Job: tie one leg of a centrifuge's burst guard to the floor of the housing.

- The leg is 3 mm mild steel, about 53 mm wide, curved to a 127 mm outside radius. Its lower edge is 6 mm above the floor.
- An M6 screw enters a nut in the floor, 15 mm outside the leg's outer face, on the leg's centre line. Its head is 10.5 mm across.
- Worst load: a bursting rotor twists the guard with an estimated 6 kN m. Shared by six screws at 142 mm radius, that is 7 kN along the floor, at right angles to the radius. It happens once; afterwards the machine is scrapped.
- Free floor: 25 mm outward from the leg, 36 mm wide.
- Indoor air with occasional spills.
- 9,000 a year.

One bend turns a flat strip into a foot, so I laser cut 3 mm S235 and fold it to an L. The same steel and thickness as the leg make the fillet welds simple.

The upright is 30 mm high. It overlaps the leg by 24 mm, enough length for a weld down each side. At 32 mm wide, the flat face stands only 1 mm off the curved leg at its edges, which the fillet fills.

The foot reaches 24.5 mm out, with a 7 mm hole at 15 mm. Sideways there are 12.5 mm of metal beside the hole, so tearing out needs two shear planes: 7,000 / (2 x 12.5 x 3) = 93 MPa. Pressure on the hole's wall is 7,000 / (6 x 3) = 390 MPa, above yield. The hole will stretch in a burst, which is acceptable for a single event.

CAD program (FreeCAD, mm):

```python
"""Guard lug."""

import math

import FreeCAD as App
import Part
from FreeCAD import Vector

GUARD_T = 3
LUG_W = 32
LUG_HOLE = 15


def bent(t, length, height, y):
    """Section of an L-shaped sheet t thick, in the XZ plane at y; the inside radius of the bend is t."""
    r = 2 * t  # outside radius
    outer_mid = r - r * math.cos(math.pi / 4)
    inner_mid = r - t * math.cos(math.pi / 4)
    edges = [
        Part.LineSegment(Vector(0, y, height), Vector(0, y, r)),
        Part.Arc(Vector(0, y, r), Vector(outer_mid, y, outer_mid), Vector(r, y, 0)),
        Part.LineSegment(Vector(r, y, 0), Vector(length, y, 0)),
        Part.LineSegment(Vector(length, y, 0), Vector(length, y, t)),
        Part.LineSegment(Vector(length, y, t), Vector(r, y, t)),
        Part.Arc(Vector(r, y, t), Vector(inner_mid, y, inner_mid), Vector(t, y, r)),
        Part.LineSegment(Vector(t, y, r), Vector(t, y, height)),
        Part.LineSegment(Vector(t, y, height), Vector(0, y, height)),
    ]
    return Part.Face(Part.Wire([e.toShape() for e in edges]))


lug = bent(GUARD_T, LUG_HOLE + 9.5, 30, -LUG_W / 2).extrude(Vector(0, LUG_W, 0))
hole = Part.makeCylinder(3.5, GUARD_T + 2, Vector(LUG_HOLE, 0, -1))

result = lug.cut(hole)
Part.show(result)
```
